Two green status lights per robot, 3,000 a year, shine through upright slots in its front panel, 333 mm either side of the centreline and 136 mm above the floor. Each slot is 11.3 x 64.3 mm with 3.15 mm corners in a 3 mm wall, whose outside is bowed to R870 about an upright axis 332 mm behind the robot's centre. This part fills the slot flush and carries a 60 x 13 mm light board, square to the driving direction with its front face 456 mm ahead of the robot's centre, on two 2.2 x 6.5 mm tapping screws 48 mm apart; it is glued in from behind.

The window and the board's holder can be one piece if the material is clear, tough and mouldable. Green polycarbonate is all three, and it takes tapping screws without splitting as acrylic might.

The outline is drawn 11 x 64 mm, 8 mm ahead of the board's face, and narrows forward by 1 degree of draft. That leaves a face of about 10.7 x 63.7 mm with 0.25 to 0.33 mm all round in the slot, and it follows the panel's bow to finish flush. Behind the wall a flange 1.2 mm thick reaches 2 mm past the slot. It stops the lens at the right depth and gives the glue a land.

The wall slopes by about 22 degrees here while the board stands square, so two 5 mm posts run straight back to the board's plane. Their 1.8 mm holes are 8 mm deep, more than the screws reach. Posts and edges have draft along the same direction, so the mould simply opens. The part is the same top and bottom, so turned end for end it fits the slot on the other side.

CAD program (CadQuery, mm):

```python
"""Lens."""

import cadquery as cq

BODY_X = 538  # half length of the robot's body, without its bumpers
BOW_R = 870
BOW_X = BODY_X - BOW_R
WALL = 3
LENS_Y, LENS_Z, LENS_W, LENS_H, LENS_POSTS, LIGHT_BOARD_X = 333, 136, 11, 64, 48, 456
FAR = 2000


def lens_plane(x):
    """The plane at x, looking along +x, with its origin in the middle of the lens."""
    return cq.Workplane("YZ", origin=(x, LENS_Y, LENS_Z))


def bow_layer(grow, outer, inner, start, taper):
    """What the lens outline, drawn at x = start, takes out of the bow between two insets."""
    outline = (
        cq.Sketch()
        .rect(LENS_W + 2 * grow, LENS_H + 2 * grow)
        .vertices()
        .fillet(3 + grow)
    )
    bow = (
        cq.Workplane("XY", origin=(BOW_X, 0, 0))
        .circle(BOW_R - outer)
        .circle(BOW_R - inner)
        .extrude(FAR / 2, both=True)
    )
    return (
        lens_plane(start)
        .placeSketch(outline)
        .extrude(BODY_X + 25 - start, taper=taper)
        .intersect(bow)
    )


# they carry the light board
posts = (
    lens_plane(LIGHT_BOARD_X)
    .rarray(1, LENS_POSTS, 1, 2)
    .circle(2.5)
    .extrude(20, taper=-1)
    .intersect(
        cq.Workplane("XY", origin=(BOW_X, 0, 0))
        .circle(BOW_R - WALL)
        .extrude(FAR / 2, both=True)
    )
)

screw_holes = (
    lens_plane(LIGHT_BOARD_X)
    .rarray(1, LENS_POSTS, 1, 2)
    .circle(0.9)
    .extrude(8, taper=0.6)
)

lens = (
    bow_layer(0, 0, WALL, LIGHT_BOARD_X + 8, 1)
    .union(bow_layer(2, WALL, WALL + 1.2, LIGHT_BOARD_X, -1))
    .union(posts)
    .cut(screw_holes)
)

result = lens
```
